Here is the lid of a toy's slide-in battery pack. It closes a polypropylene case for good over a lithium cell, and it must make it impossible to insert the pack upside down.

Datum: the plane of the case's rim at the middle of its front edge; the pack slides in front first. The case is 22.8 mm wide and 41.7 mm long with 1.5 mm corners and 0.75 mm walls, and is 11.85 mm deep outside. Its lower front edge is cut away in a slope 6.0 mm long and 3.2 mm high. A connector 5.8 mm wide sits at the middle of the front, just under the rim, and reaches 4.25 mm back. The cell inside is 20 mm wide.

The bay is 12.9 mm high, and its ceiling is 1.0 mm above the rim. Over the middle of its mouth is a notch 3.0 mm wide and 1.2 mm high, chamfered outside, with free room behind it. The bay's floor is 0.9 mm of ABS with vents in it; between them and its square edge at the mouth runs a strip 3 mm wide and 25.5 mm long. Volume: 200,000 a year.

"For good" over a lithium cell means a weld, and a weld wants the same plastic on both sides, so the lid is moulded in polypropylene like the case. A tongue 0.7 mm deep runs round its underside and stands 0.2 mm proud of the case's inner face. Ultrasonic welding melts that overlap into a shear joint. With a square edge the tongue is too big for the case over its whole depth, so it cannot enter before the weld and nothing centres the lid. Its lower outer edge therefore has a 0.3 mm chamfer, which enters with 0.1 mm to spare and leaves 0.4 mm of depth to weld. The tongue is left out for 6.4 mm at the front, where the connector sits.

The plate is 0.75 mm thick, which leaves 0.25 mm under the bay's ceiling. Its front edge is bevelled at 20 degrees to lead the pack in.

Along the middle stands a rib 0.8 mm wide and 1.2 mm high. The right way up it passes through the notch. Turned over, the pack measures 11.85 + 0.75 + 1.2 = 13.8 mm, 0.9 mm more than the 12.9 mm bay. That alone does not keep it out. A sloped front end on the rib makes a wedge with the slope of the case's front edge. The strip of floor at the mouth bends those 0.9 mm under only 0.9 x 192 x 2200 x (3 x 0.9³ / 12) / 25.5³ = 4 N. The rib's front end is therefore square and starts 10 mm behind the front edge, well past the case's slope, so that it butts against the edge of the floor. Right behind the slope it would still get over that edge with the pack tilted nose up by 20 degrees. From 4 mm further back, the pack measures 13.8 x cos 28° + 4 x sin 28° = 14.1 mm square to the slope, so no tilt gets it through 12.9 mm. The right way up, the notch's chamfer leads the rib in, and its back end slopes so that it does not catch on the way out.

CAD program (FreeCAD, mm):

```python
"""Battery lid, right way up, its front toward -y. The datum, on the case's rim at the middle of its front edge, lies at (0, -19.55, 16.6)."""

import FreeCAD as App
import Part
from FreeCAD import Vector

BAY_TOP = 17.6
BULKHEAD_Y = -19.65
KEY_W = 0.8
KEY_H = 1.2
KEY_START = 10.0  # behind the pack's front edge, well past the slope of the case's front
CELL_L = 35.0
CELL_Y = -14.2
PACK_WALL = 0.75
PACK_W = 22.8
PACK_R = 1.5
PACK_Y = (BULKHEAD_Y + 0.1, CELL_Y + CELL_L + 0.6 + PACK_WALL)
PACK_TOP = BAY_TOP - 0.25
PACK_RIM = PACK_TOP - PACK_WALL
SHEAR_T, SHEAR_H, SHEAR_BITE = 0.6, 0.7, 0.2  # the lid's welding tongue, and how far it is moulded proud of the case's inside
SHEAR_LEAD = 0.3  # the tongue's chamfer, which enters the case before the weld
POWER_W = 5.8
POWER_BODY_L = 3.5


def pack_block(z, height, inset=0.0):
    block = Part.makeBox(
        PACK_W - 2 * inset,
        PACK_Y[1] - PACK_Y[0] - 2 * inset,
        height,
        Vector(-PACK_W / 2 + inset, PACK_Y[0] + inset, z),
    )
    corners = [e for e in block.Edges if abs(e.CenterOfMass.z - (z + height / 2)) < 1e-4]
    return block.makeFillet(max(PACK_R - inset, 0.3), corners)


lid = pack_block(PACK_RIM, PACK_WALL)

# leads the nose into the bay
nose = Part.makeBox(PACK_W + 2, 12, 5, Vector(-PACK_W / 2 - 1, -2, 0))
nose.Placement = App.Placement(
    Vector(0, PACK_Y[0], PACK_RIM + 0.35), App.Rotation(Vector(1, 0, 0), 20)
) * nose.Placement
lid = lid.cut(nose)

# the key; turned over, its square front butts against the edge of the bay's floor
key_points = [
    Vector(-KEY_W / 2, PACK_Y[0] + KEY_START, PACK_TOP),
    Vector(-KEY_W / 2, PACK_Y[1] - 1, PACK_TOP),
    Vector(-KEY_W / 2, PACK_Y[1] - 2, PACK_TOP + KEY_H),
    Vector(-KEY_W / 2, PACK_Y[0] + KEY_START, PACK_TOP + KEY_H),
]
key = Part.Face(Part.makePolygon(key_points + key_points[:1])).extrude(Vector(KEY_W, 0, 0))

# the tongue of the shear joint, open at the socket
tongue = pack_block(PACK_RIM - SHEAR_H, SHEAR_H, PACK_WALL - SHEAR_BITE)
tongue = tongue.makeChamfer(
    SHEAR_LEAD,
    [e for e in tongue.Edges if abs(e.CenterOfMass.z - (PACK_RIM - SHEAR_H)) < 1e-4],
)
inside = pack_block(PACK_RIM - SHEAR_H, SHEAR_H, PACK_WALL + SHEAR_T)
socket = Part.makeBox(
    POWER_W + 0.6,
    2 * POWER_BODY_L,
    SHEAR_H,
    Vector(-(POWER_W + 0.6) / 2, PACK_Y[0] - POWER_BODY_L, PACK_RIM - SHEAR_H),
)
tongue = tongue.cut(inside).cut(socket)

result = lid.fuse(key).fuse(tongue).removeSplitter()
Part.show(result)
```
